A light on the right flank of a delivery robot's roof tells people what the robot is about to do. The flank slopes at 41.5° from level. Take its foot, level with the drive axle, as the datum. The flank is 31 mm high, but from 105 mm ahead of the axle forward only 5 mm of it remains under the screen head's seat. It runs straight from 156 mm ahead to 121 mm behind, then curves inward on a 100 mm radius at the foot. A lamp shines through a 6 mm hole in the roof, 112 mm behind the axle and 8 mm above the foot. The light should show from the side and from the rear corner. It is wiped daily and touched by passers-by. We need 1,000 a year.

The lens must cover the lamp, follow a bent flank and still fit a 5 mm strip at the front. I mould it in tinted acrylic, which passes light and takes the curve in one piece, about 1.6 mm thick, and fix it with tape.

It runs from 152 mm ahead to 179 mm behind the axle, so its tail turns round the rear corner. At the front it is only 2.4 mm high and stays under the head's seat. Behind 102 mm it widens to 13.4 mm, from just above the foot to 14 mm, and covers the lamp's hole with about 3 mm to spare above and more below.

The lamp sits at the tail, so the tail is the bright signal. How far the light carries along the thin front part has to be tested.

All outer edges have a 0.5 mm radius, because people touch and wipe the lens. Left sharp, the lower one would be a 41.5° wedge that stands 2.7 mm out from the flank, where it could cut a finger or catch the cloth. The radius blunts it and draws its tip back by 0.8 mm. The front end slopes back at 45° toward the foot. This makes room for a 2.5 mm lower corner and a 0.8 mm upper one, so that the radius runs on round them and leaves no point.

The model, in CadQuery:

```python
"""Right light stripe. x = 0 is the robot's middle, y = 0 the drive axle, z = 0 the floor; y runs to the rear. The brief's datum lies at (160, 0, 922)."""

from math import cos, tan
import cadquery as cq

TAPE = 0.15
CROWN = [(922, 160, -196, 221, 40, 100), (953, 125, -161, 205, 25, 70)]
STRIPE = [(-150.6, 922.6, 2.5), (182, 922.6, 2), (168, 936, 3), (102, 936, 2), (102, 929, 2), (-153, 925, 0.8)]  # rounded, its tip lies at -152
STRIPE_T = 1.5
STRIPE_EDGE_R = 0.5  # people touch and wipe the outer edges


def outline(workplane, corners):
    """The closed wire with rounded corners, each given as (u, v, radius)."""
    points, runs = [cq.Vector(u, v) for u, v, _ in corners], []
    for k, point in enumerate(points):
        come = (point - points[k - 1]).normalized()
        go = (points[(k + 1) % len(points)] - point).normalized()
        turn = come.getAngle(go)
        r = corners[k][2]
        leg = r * tan(turn / 2)
        middle = point + (go - come).normalized() * (r * (1 / cos(turn / 2) - 1))
        runs.append((point - come * leg, middle, point + go * leg))
    wire = workplane.moveTo(runs[-1][2].x, runs[-1][2].y)
    for start, middle, end in runs:
        wire = wire.lineTo(start.x, start.y).threePointArc((middle.x, middle.y), (end.x, end.y))
    return wire.close()


def stripe_bed(proud):
    """The flank of the roof's hump, carried on below its foot."""
    foot, top = CROWN
    wires = []
    for z, half_width, front, rear, front_r, rear_r in [[a + (a - b) / 4 for a, b in zip(foot, top)], top]:
        grow = proud / 2
        x, y0, y1 = half_width + grow, front - grow, rear + grow
        r0, r1 = front_r + grow, rear_r + grow
        level = cq.Workplane("XY", origin=(0, 0, z + proud))
        wires.append(outline(level, [(x, y0, r0), (x, y1, r1), (-x, y1, r1), (-x, y0, r0)]).val())
    return cq.Workplane(obj=cq.Solid.makeLoft(wires, True))


stripe = (
    outline(cq.Workplane("YZ", origin=(170, 0, 0)), STRIPE)
    .extrude(-60)
    .intersect(stripe_bed(STRIPE_T + TAPE))
    .cut(stripe_bed(TAPE))
)

# the rim of the outer side, without the full-height seam between its flat and its rear corner
result = (
    stripe.faces()
    .filter(lambda face: face.normalAt().x > 0.1)
    .edges()
    .filter(lambda edge: edge.BoundingBox().zlen < 13)
    .fillet(STRIPE_EDGE_R)
)
```
